The drone stands on two legs, one each side, splayed 11° outward. Design the strut; 120 are needed a year.

Measure from its upper end, along its axis. The socket above takes a 16 mm round and holds the first 30 mm. The fitting below takes the same round and holds the last 27 mm. Their floors are 169 mm apart. At 10 mm from each end, M3 screws enter from fore and aft, into threaded plugs that will be turned to suit whatever you choose. At 63.3 mm an M3 screw passes right through, level when the leg is splayed: in the plane of the splay and 79° to the axis. It holds a tether lug that pulls down with 30 N.

The worst load is a landing on one side, 157 N straight up at the skid, 9 mm beyond the lower end. Wet grass and salt air are normal.

Sawn 6061 tube, 16 × 1 mm and 169 mm long, does this job with three cross-drillings in one jig. It weighs about 21 g; a solid bar would weigh 92.

The weakest section is at the tether lug's screw, because those holes lie at the outermost fibres of the bend. The skid is 115 mm further down, or 21.9 mm outboard: 157 N × 21.9 mm = 3.4 N m. With both holes taken out, the section modulus is 121 mm³, so bending gives 28 MPa and compression another 4. 6061-T6 yields near 240 MPa, which leaves room for the holes' stress peaks and for a skid that drags.

All holes are 3.2 mm, close on M3, so the leg cannot turn in its fittings. The end holes lie inside the fittings, where the plugs back up the thin wall. Black anodising protects it from salt.

The model, in build123d:

```python
"""Leg."""

import math
from build123d import *

LOWER_Z = 194  # underside of the lower plate
CLOCK_D = 3.2
FOOT_D = 19
SKID_Z = FOOT_D / 2
SPLAY = 11
LEG_D = 16
LEG_WALL = 1
LEG_SPAN = (LOWER_Z - SKID_Z) / math.cos(math.radians(SPLAY))  # from the plate to the skid's axis
LEG_TOP = 10
CORE_HOLE = 10
TEE_FLOOR = 9
LEG_L = round(LEG_SPAN) - LEG_TOP - TEE_FLOOR
LEG_HOLES = (CORE_HOLE, LEG_L - CORE_HOLE)
BAIL_LUG_Z = 122


def tube(diameter, wall, length):
    with BuildPart() as piece:
        with BuildSketch():
            Circle(diameter / 2)
            Circle(diameter / 2 - wall, mode=Mode.SUBTRACT)
        extrude(amount=length)
    return piece.part


BAIL_IN_LEG = Pos(0, 0, (LOWER_Z - BAIL_LUG_Z) / math.cos(math.radians(SPLAY)) - LEG_TOP) * Rot(0, SPLAY - 90, 0)  # the level screw of the bail's lug, in the leg's coordinates

with BuildPart() as leg:
    add(tube(LEG_D, LEG_WALL, LEG_L))
    with Locations(*[Location((0, 0, z), (90, 0, 0)) for z in LEG_HOLES]):
        Cylinder(CLOCK_D / 2, 2 * LEG_D, mode=Mode.SUBTRACT)
    with Locations(BAIL_IN_LEG):
        Cylinder(CLOCK_D / 2, 2 * LEG_D, mode=Mode.SUBTRACT)

result = leg.part
```
